An aileron 1.23 m long needs a hinge pin that one person can draw out in the field. Distances run outward from the rib that stops the pin at its inboard end; the winglet stops it at 1,245.7 mm. Fixed hinge ribs, reamed to suit, stand at 1 to 5 mm, 623 to 627 mm and 1,241.5 to 1,245.5 mm. The middle one is an eye only 13 mm across. The aileron's own ribs turn on the pin beside them; the widest gap between a fixed and a moving rib is 5.1 mm, at the inboard end. There the control linkage can push with 250 N. The surface swings ±20 degrees, unlubricated, in rain and dust. Once the outer wing is off, the pin leaves inboard. We need 80 a year.

One rod through all the ribs does the job: it lines the three hinges up and, by a thread in its inboard end, comes out in a single pull.

The worst load is 250 N across the 5.1 mm gap at the inboard end. Taken as a cantilever that is 1.3 N m, and a solid Ø4.8 mm rod with a section modulus of 10.9 mm³ sees about 120 MPa. That is well within 7075-T6. Left bare, this alloy pits in the wet and could bind in its holes, so the rod is to be anodised. In the 13 mm eye a 4.8 mm rod still leaves about 4 mm of wall all round.

A rod 1,245.35 mm long would leave only about 0.15 mm free at each end. That is less than a saw reliably holds over this length, and a rod too long would keep the outer wing from seating. So it is sawn to 1,244.5 ±0.5 mm, which leaves 0.7 to 1.7 mm free in all and still fills at least 2.5 mm of each end rib. It needs no head or clip, because the two stops shut it in.

With nothing proud of its diameter, it is free to slide out inboard as soon as the panel is off, but a plain end would offer no hold: at most 1 mm stands out of the first rib, and the winglet bars any push from the far end. So its inboard end has an M3 thread 8 mm deep, into which a screw goes to pull it. The thread weakens the rod at the 5.1 mm gap to a section modulus of 9.2 mm³, and the stress there rises to about 140 MPa, which 7075-T6 still bears easily.

The model, in OpenSCAD:

```openscad
// Aileron rod. It runs outward along y, measured from the wing's root; the brief's zero, at the inboard stop, is y = SPAR_END.

$fn = 96;

WING_S = 3095;
JOINT_S = 1850;
HINGE_D = 4.8;
PULL_TAP = [[3, 8], [2.5, 10.5]];  // M3 in the inboard end, to pull the rod by: diameter and depth of the thread, and of its core
SPAR_END = JOINT_S - 0.5;
AILERON_ROD_S = [SPAR_END + 0.6, WING_S - 0.4];  // shut in between the joint rib and the winglet; sawn to 1244.5 +-0.5
eps = 0.01;

// Stands its children on the plane across the span at s, with their z outward along y
module spanwise(s) {
    translate([0, s, 0]) rotate([-90, 0, 0]) children();
}

module rod(span) {
    spanwise(span[0])
        difference() {
            cylinder(d = HINGE_D, h = span[1] - span[0]);
            for (tap = PULL_TAP)
                translate([0, 0, -eps]) cylinder(d = tap[0], h = tap[1] + eps);
        }
}

rod(AILERON_ROD_S);
```
